You're designing the push rod of an electric cylinder with 75 mm of stroke. The datum is the face by which the cylinder is mounted.

Retracted, the piston's shoulder is 89 mm behind that face and the rod's front should stand 5 to 10 mm ahead of it. The piston enters the rod's rear with a 26.47 mm pilot, 2 mm long, and an M26 x 1 thread ending 10 mm from the shoulder. A tool stud screws into the front with an M22 x 1 thread, 8 mm long. A fixed 12 mm screw reaches inside to 8 mm behind the datum and must turn freely.

The rod slides in a PTFE-lined bush, 30.03 mm bore, from 1 to 11 mm behind the datum, and under a rubber wiper. It carries 1,700 N of thrust and, fully out, 250 N sideways at 22.5 mm beyond its front. Dust and damp hands; 2,000 a year.

The screw has to run inside, so the rod is a tube: 304 stainless, turned at both ends, then ground and hard chromed. The chrome gives bush and wiper a hard, smooth surface, and the steel under it doesn't rust.

The outside is 29.97 mm, which leaves 0.06 mm in the bush. The 20 mm bore clears the screw by 4 mm all round. Length is 96.5 mm, so the front stands 7.5 mm out when retracted.

At the rear a 26.5 mm seat centres the piston, so the thread doesn't have to. Ahead of that thread the relief thins the wall to 1.9 mm, and at full stroke this section lies in the bush, where bending is greatest. There, 250 N at 107 mm on 1,100 mm³ gives 24 MPa, low for 304. Both threads end in 1.6 mm reliefs. The front edge has a 0.6 mm chamfer, so it passes wiper and bush without cutting them.

The model, in OpenSCAD:

```openscad
// Rod. z = 0 is the front end.

$fn = 96;

EDGE = 0.3;  // broken edges
PLUG_THREAD = [22, 1];
ROD_THREAD = [26, 1];
OVERTRAVEL = 1;  // to each bumper
BODY_L = 113;
FRONT_FLANGE_T = 9;
REAR_FLANGE_T = 8;
ROD_SIZE = 30;
ROD_D = ROD_SIZE - 0.03;  // f7
ROD_BORE = 20;
ROD_OUT = 7.5;  // retracted, ahead of the flange's face
ROD_CHAMFER = 0.6;
ROD_SEAT_D = 26.5;  // H7 for the piston's pilot
ROD_SEAT_DEPTH = 2.2;
ROD_THREAD_DEPTH = 10.5;
RELIEF_W = 1.6;  // thread reliefs
ROD_TAP_DEPTH = 8.5;
PISTON_WEB = 2;  // from the rod's seat to the nut's
BUMPER_T = 2;
NUT_BODY_L = 24;
NOSE_L = 12;
BODY_Y = FRONT_FLANGE_T;
REAR_FLANGE_Y = BODY_Y + BODY_L;
MOTOR_Y = REAR_FLANGE_Y + REAR_FLANGE_T;
NOSE_Y = MOTOR_Y - NOSE_L;
NUT_Y = NOSE_Y - BUMPER_T - OVERTRAVEL - NUT_BODY_L;
PISTON_Y = NUT_Y - PISTON_WEB;
ROD_L = ROD_OUT + PISTON_Y;

// A turned piece's section from [diameter, z] corners.
module half_section(points) {
    polygon([for (p = points) [p[0] / 2, p[1]]]);
}

module rod() {
    plug = PLUG_THREAD[0];
    plug_relief = ROD_TAP_DEPTH + RELIEF_W;
    d = ROD_THREAD[0];
    seat = ROD_L - ROD_SEAT_DEPTH;
    thread_end = ROD_L - ROD_THREAD_DEPTH;

    rotate_extrude()
        half_section([
            [plug + 0.4, 0],
            [ROD_D - 2 * ROD_CHAMFER, 0],
            [ROD_D, ROD_CHAMFER],
            [ROD_D, ROD_L],
            [ROD_SEAT_D + 2 * EDGE, ROD_L],
            [ROD_SEAT_D, ROD_L - EDGE],
            [ROD_SEAT_D, seat],
            [d, seat - (ROD_SEAT_D - d) / 2],
            [d, thread_end],
            [d + 0.2, thread_end],
            [d + 0.2, thread_end - RELIEF_W],
            [ROD_BORE, thread_end - RELIEF_W],
            [ROD_BORE, plug_relief],
            [plug + 0.2, plug_relief],
            [plug + 0.2, ROD_TAP_DEPTH],
            [plug, ROD_TAP_DEPTH],
            [plug, 0.2]
        ]);
}

rod();
```
